The lower ends of three UV tubes stand on a shelf at the foot of the lamp opening. Disinfectant that runs down inside the opening must leave over its front edge.

Datum: the column's midline at the front sheet's outer face, x forward.
- Front sheet: 2 mm thick, with an opening 164 mm wide that reaches below the shelf.
- Outside it, a collar whose front is at x = 6. Its top is level with the shelf's support.
- Four pillars with M4 threads at (−84, ±28) and (−20, ±64). The rear two earth the shelf, through serrated washers under their screws' heads.
- Three lamp holders at x = −67, y = 0 and ±55. Each has two M3 screws, 13.5 mm to either side, with 3 mm of screw below the holder's foot.
- The reflector stands 0.5 mm above: ±62 wide at x = −93, ±86 at −69, ±87.5 at −3.5.
- A terminal cover of 1 mm sheet shuts in the holders' terminals. Its foot lies on the shelf, under the heads of the front two pillars' screws.

Tubes and holders weigh about 0.4 kg. The shelf sees strong UV-C. Quantity: 20 a year.

UV-C would embrittle most plastics here, so the shelf is aluminium. It can stay flat, which makes it one laser-cut piece of 5052, tapped and anodised.

The thickness is 3 mm because the holder screws reach 3 mm into it. That gives an M3 thread six turns, and no nuts have to be held from below. The pillar holes are 4.5 mm, for M4 screws. Anodising insulates, so the serrated washers on the rear two must bite through it: the tubes run on mains ballasts, and the shelf can be touched.

Behind the front sheet the outline follows the reflector and is 178 mm wide, so it closes the trough's lower end. At the sheet it narrows to 163 mm and passes through the 164 mm opening with 0.5 mm on each side. The shoulders stop 0.3 mm behind the sheet.

The tongue runs on to x = 7, 1 mm past the collar, so liquid drips off outside it. Its front corners are rounded to 3 mm, as hands come here to change tubes.

The shelf doesn't send all liquid forward by itself. It is level, as the holders must stand square to the tubes and the collar leaves the tongue no room to drop. Unsealed, it would also let liquid creep into the column through the 0.5 mm gap under the reflector, the gaps of 0.3 and 0.5 mm at the front sheet and the 1.5 mm slot between the reflector's front edges and that sheet. These gaps are therefore filled with silicone as reflector and sheet are fitted, the slot up to the top of the opening, as liquid running down would enter it at any height, and the front edge is the only open way out. The silicone is a neutral-curing one, which stands UV-C and doesn't attack aluminium. It has to be cut and renewed whenever reflector or sheet comes off. What then stays on the shelf is wiped out over the front edge, with the robot switched off. Under the terminal cover it can be reached only once the tubes are out and the cover is unscrewed and lifted.

CAD program (CadQuery, mm):

```python
"""Lamp shelf. The brief's datum lies at x = FRONT_X; z = 0 is the shelf's underside."""

import cadquery as cq

WALL = 3
FRONT_X = 120
OPENING_W = 164
DRIP_X = FRONT_X + 2 * WALL + 1  # the lamp shelf runs out through the opening, and sheds liquid past the collar
SHEET = 2
TUBE_X = 53
TUBE_PITCH = 55
TUBE_Y = (-TUBE_PITCH, 0, TUBE_PITCH)
HOLDER_PITCH = 27
SHELF_T = 3
CLEAR = {3: 3.4, 4: 4.5, 5: 5.5, 6: 6.6, 8: 9}


def both(*points):
    """Each point of the left side, and its twin on the right."""
    return [(x, s * y) for x, y in points for s in (1, -1)]


PILLARS = both((36, 28), (100, 64))
HOLDER_SCREWS = [(TUBE_X, y + s * HOLDER_PITCH / 2) for y in TUBE_Y for s in (1, -1)]


def symmetric(half):
    """An outline from its left half."""
    return [*half, *[(x, -y) for x, y in reversed(half)]]


sill, behind = OPENING_W / 2 - 0.5, FRONT_X - SHEET - 0.3  # silicone fills both gaps at the front sheet
shelf = (
    cq.Workplane("XY")
    .polyline(symmetric([(DRIP_X, sill), (behind, sill), (behind, 89), (50, 89), (24, 63)]))
    .close()
    .extrude(SHELF_T)
)
shelf = shelf.edges("|Z").edges(">Y or <Y").edges(">X").fillet(1)
shelf = shelf.edges("|Z").edges(">X").fillet(3)
shelf = shelf.edges("|Z").filter(lambda e: e.Center().x < 51).fillet(2)
shelf = (
    shelf.faces(">Z")
    .workplane(origin=(0, 0, 0))
    .pushPoints(PILLARS)
    .hole(CLEAR[4])
    .pushPoints(HOLDER_SCREWS)
    .hole(3)
)

result = shelf
```
